- Carries a drive shaft out through a hull wall, keeps water out, and holds the rear of the side frame. 120 a year.
- Datum: the wall's outer face on the shaft axis, z outward.
- Wall: 4.76 mm thick, 70 mm bore. A gearbox pilot fills its inner 2.3 mm. Four M8 screws on an 85 mm circle, at 45 degrees, pass into the gearbox; their heads are 13 mm across.
- Frame plate: inboard face at z = 60.6, 7.94 mm thick, 52 mm bore. Long M6 screws from outside clamp it on a 62 mm circle, at 0 degrees.
- Shaft: 25 mm at the wall, in a 25 x 47 x 12 bearing, then 30 mm, with a 30 x 40 x 7 lip seal toward the outside.
- Load: 4 kN up, 107.7 mm out from the wall, on a hard landing.
- Mud, hose water.

Bearing, seal and both spigots must share one axis, so I turn the housing from 6061-T6 bar and mill only the screw features. A steel one would be heavier for no gain. The landing gives at most 4,000 x 107.7 = 431 N m, about 17 MPa at the bearing seat, reckoned on the 69 mm left inside the flutes.

A 1.8 mm pilot centres the housing in the wall. With the gearbox's 2.3 mm it fills 4.1 of the 4.76 mm, so the two can't touch. The flange is 100 mm across and 8 mm thick.

The 76 mm body would foul the M8 heads. Four 15.9 mm flutes, milled along it, let heads and key pass. At the far end a 7 mm spigot carries the frame plate, and four M6 threads, 16 mm deep, lie between the flutes.

The bearing is pressed in from the hull side, and the seal sits in a 40 mm recess at the outer end. The flange is screwed down on a film of sealant, which closes its joint with the wall. The M8 holes run right through flange and wall, so the screws need sealant under their heads too.

The model, in FreeCAD:

```python
"""Drive housing."""

import math
import FreeCAD as App
import Part
from FreeCAD import Vector

SHEET = 2.66
THICK = 7.94
PITCH = {3: 0.5, 4: 0.7, 5: 0.8, 6: 1, 8: 1.25, 12: 1.75, 16: 2}  # ISO 261 coarse
TAP_DRILL = {3: 2.5, 4: 3.3, 5: 4.2, 6: 5, 8: 6.8, 16: 14}
TAP_DEPTH = 16
METAL_PRESS = 0.02
CLEAR = {3: 3.4, 4: 4.5, 5: 5.5, 6: 6.6, 8: 8.4}
TRACK_Y = 325
MAIN_U = 39.1
FRAME_U = MAIN_U + THICK
FRAME_Y = TRACK_Y - FRAME_U
HOUSING_FLANGE = 8
HOUSING_FLUTE = 15.875
HOUSING_PILOT_L = 1.8  # it shares the bore in the hull wall with the gearbox's pilot
SPIGOT_D = 52
SPIGOT_L = 7
CAP_D = 76
CAP_PCD = 62
HULL_Y = 220
TUB_Y = HULL_Y - SHEET
GEARBOX_PCD = 85
GEARBOX_SPIGOT = 70


def toward(place, angle, distance):
    return (place[0] + distance * math.cos(math.radians(angle)), place[1] + distance * math.sin(math.radians(angle)))


def bolt_circle(place, pcd, start=45):
    return [toward(place, start + 90 * k, pcd / 2) for k in range(4)]


def half_section(outside, inside=(), start=0, edge=0.5):
    """Half the section of a turned piece. Steps are (diameter, z at which it ends); outer corners are chamfered."""
    def side(steps):
        ends = [start] + [z for _, z in steps]
        return [Vector(d / 2, 0, z) for (d, _), pair in zip(steps, zip(ends, ends[1:])) for z in pair]

    corners, points = side(outside) + side(inside or [(0, outside[-1][1])])[::-1], []
    for before, corner, after in zip(corners[-1:] + corners, corners, corners[1:] + corners[:1]):
        back, on = before - corner, after - corner
        size = min(edge, 0.4 * back.Length, 0.4 * on.Length)
        if corner.x > 0 and back.cross(on).y > 0 and size >= 0.15:
            back.normalize()
            on.normalize()
            points += [corner + back * size, corner + on * size]
        else:
            points.append(corner)
    return Part.Face(Part.makePolygon(points + points[:1]))


def tapped_holes(mouths, out, size, depth):
    """Blind tapped holes, drilled three pitches deeper than their thread."""
    holes = []
    for mouth in mouths:
        holes.append(Part.makeCylinder(size / 2, depth, mouth, -out))
        holes.append(Part.makeCylinder(TAP_DRILL[size] / 2, depth + 3 * PITCH[size], mouth, -out))
    return holes


face = FRAME_Y - TUB_Y
section = half_section([(GEARBOX_SPIGOT - 0.06, 0), (100, HOUSING_FLANGE), (CAP_D, face), (SPIGOT_D - 0.05, face + SPIGOT_L)],
                       [(47 - METAL_PRESS, 12 - HOUSING_PILOT_L), (36, face + SPIGOT_L - 7.5), (40, face + SPIGOT_L)],
                       -HOUSING_PILOT_L)
section.rotate(Vector(0, 0, 0), Vector(0, 0, 1), 45)  # the seam of the turned faces falls in a flute
housing = section.revolve(Vector(0, 0, 0), Vector(0, 0, 1), 360)

for x, y in bolt_circle((0, 0), GEARBOX_PCD):
    housing = housing.cut(Part.makeCylinder(CLEAR[8] / 2, face, Vector(x, y, -HOUSING_PILOT_L)))
    # room for the screws' heads
    housing = housing.cut(Part.makeCylinder(HOUSING_FLUTE / 2, face, Vector(x, y, HOUSING_FLANGE)))
for hole in tapped_holes([Vector(x, y, face) for x, y in bolt_circle((0, 0), CAP_PCD, 0)], Vector(0, 0, 1), 6, TAP_DEPTH):
    housing = housing.cut(hole)

result = housing.removeSplitter()
Part.show(result)
```
